The side of a drone's fuselage frame is a sheet truss. Its top chord, a strip 12 mm high and 1.5 mm thick, bows sideways when the aircraft is lifted by nose or tail. It needs a stiffener along its inner face.

- Compression: about 220 N in each chord, with 590 mm between sideways supports.
- Room: 610 mm between end fittings.
- M3 cover screws pass through chord and stiffener 14, 192, 414 and 592 mm from the stiffener's end, 6 mm above the chord's lower edge. Two of the four stiffeners use only three of these places.
- Cover tabs lie against the inside at these screws, starting 1.5 mm above the chord's lower edge.
- Light, for outdoor use.
- 160 a year.

Alone, the strip has a sideways second moment of 12 × 1.5³ / 12 = 3.4 mm⁴ and buckles at about 7 N over 590 mm. Depth across the strip is what counts, so I choose an angle: a 10 mm leg bonded to the chord and an 8 mm flange pointing inward. Together with the strip it reaches about 177 mm⁴, which buckles near 345 N against the 220 N asked.

The flange sits at the bottom and is 1 mm thick, so the cover tabs pass above it. 6061 angle, sawn to 606 mm, fits the 610 mm room. Four 3.4 mm holes in the leg clear the M3 screws. They are drilled in a jig, because they must line up with the chord's holes. The piece is anodised against weather.

The part in CadQuery (millimetres):

```python
"""Longeron. Angle bonded inside the frame's top chord, which would buckle sideways without it; its corner lies on z."""

import cadquery as cq

TRUSS_HIGH = 396
LONGERON, LONGERON_U, LONGERON_HOLE_U = (8, 10, 1), (91, 697), (105, 283, 505, 683)  # flange, leg, wall; its ends and its holes, from the middle of the fuselage frame toward nose or tail
HATCH_SCREW_Z = 402

LONGERON_L = LONGERON_U[1] - LONGERON_U[0]
LONGERON_DRILLING = [(HATCH_SCREW_Z - TRUSS_HIGH, u - LONGERON_U[0]) for u in LONGERON_HOLE_U]

flange, leg, wall = LONGERON
angle = (
    cq.Workplane("XY")
    .polyline([(0, 0), (flange, 0), (flange, wall), (wall, wall), (wall, leg), (0, leg)])
    .close()
    .extrude(LONGERON_L)
    .copyWorkplane(cq.Workplane("YZ"))
    .pushPoints(LONGERON_DRILLING)
    .circle(3.4 / 2)
    .cutThruAll()
)

result = angle
```
